A ball screw pushes dies off our cart with up to 7.5 kN, either way. Your part passes that thrust from the screw's fixed bearing into the deck. Two per cart, 24 a year.

All sizes are from the screw's axis. Two deck bars flank it with inner faces at 72 left and right, from 60 below to 55 above. The deck's plate closes the top at 55.

The bearing unit comes from the front. It has a 98 mm flange, a 62.9 mm pilot 35 mm long, and four M8 screws on an 80 mm circle at 45°. These screws run on into a motor housing behind, also 98 mm in diameter, which must still centre on the same pilot.

The deck is welded and not machined afterwards. The screw's true line is found only when its carriage runs freely, up to 1.5 mm off in any direction.

A welded deck can't hold a bearing's position, so the plate doesn't try to. It only takes thrust; position is set at assembly.

It is 144 x 115 mm, filling the space between the bars and up to the deck's plate, and is welded there. The central opening is 66 mm, which lets the pilot float 1.5 mm all round. The screw openings are 12 mm wide for M8. As round holes they would leave only a 1 mm web to the centre, so they run into it as slots. Flange and motor housing then clamp the plate between them.

This float doesn't take up tilt. The screw's front bearing is about 1.5 m ahead, so a plate welded in only 0.1 mm out of square across the flange aims the screw 1.5 mm off there, and tightening the flange bends the screw. So the flange is shimmed, not drawn flat onto the plate. Once the carriage runs freely, and before the screws are tightened, the fitter measures the gap between flange and plate at each screw and fills it with slotted shims, 30 mm wide and as deep as the ring, until a 0.05 mm feeler no longer goes in. The plate's back is out of square by as much, so a shim of the same thickness goes behind the plate at the opposite screw. Otherwise tightening pulls the motor housing askew on the pilot. Every plate tilts differently, so the shims are cut from shim steel at assembly.

A gap of 0.05 mm left at two neighbouring screws, 57 mm from the other two, is still 1.3 mm at the front bearing. That bearing's housing floats 1.5 mm on its own plate too, so it is tightened last and follows the screw. The screw's line may already have used up that float. If the housing comes up against its screws, the fitter corrects the shims before tightening it.

Thickness is 20 mm. The pilot still stands out 15 mm behind to centre the motor housing. The clamped ring keeps roughly 3,600 mm², but only some 1,400 mm² of it bears on the four shims, so 7.5 kN presses it with about 5 MPa.

S355 welds well to the deck, and with no fit to hold, a laser-cut edge is good enough.

CAD program (build123d, mm):

```python
"""Bearing plate."""

import math
from build123d import *

THICK = 20
PLATE = 10
SHEET = 5
CLEARANCE = {3: 3.4, 4: 4.5, 5: 5.5, 6: 6.6, 8: 9, 10: 11, 12: 13.5, 16: 17.5}
DECK_TOP = 785
DECK_UNDER = DECK_TOP - SHEET - PLATE
BAR_LOW = 655
CHANNEL = 72
SCREW_Z = 715
SUPPORT_PILOT = 63
SUPPORT_PCD = 80
SET_FLOAT = 1.5


class Outline(BaseSketchObject):
    """A closed outline through corners (x, y) or (x, y, radius)."""

    def __init__(self, corners, mode=Mode.ADD):
        spots, edges, turns = [Vector(c[0], c[1]) for c in corners], [], []
        for k, (corner, here) in enumerate(zip(corners, spots)):
            back, on = (spots[k - 1] - here).normalized(), (spots[(k + 1) % len(spots)] - here).normalized()
            radius, half = corner[2] if len(corner) > 2 else 0, math.radians(back.get_angle(on)) / 2
            reach = radius / math.tan(half)
            turns.append((here + back * reach, here + (back + on).normalized() * (radius / math.sin(half) - radius), here + on * reach))
        for (start, middle, end), following in zip(turns, turns[1:] + turns[:1]):
            if (end - start).length > 1e-6:
                edges.append(Edge.make_three_point_arc(start, middle, end))
            if (following[0] - end).length > 1e-6:
                edges.append(Edge.make_line(end, following[0]))
        face = Face(Wire(edges))
        super().__init__(face if face.normal_at().Z > 0 else -face, mode=mode)


def box(x0, x1, y0, y1, radius=0):
    return [(x0, y0, radius), (x1, y0, radius), (x1, y1, radius), (x0, y1, radius)]


def holes(diameter, spots):
    with Locations(*spots):
        Circle(diameter / 2, mode=Mode.SUBTRACT)


with BuildPart() as part:
    with BuildSketch():
        Outline(box(-CHANNEL, CHANNEL, BAR_LOW - SCREW_Z, DECK_UNDER - SCREW_Z))
        holes(SUPPORT_PILOT + 2 * SET_FLOAT, [(0, 0)])
        for angle in (45, 135):
            SlotCenterToCenter(SUPPORT_PCD, CLEARANCE[8] + 2 * SET_FLOAT, angle, mode=Mode.SUBTRACT)
    extrude(amount=THICK)  # slotted shims at the screws, on both faces, take up its tilt

result = part.part
```
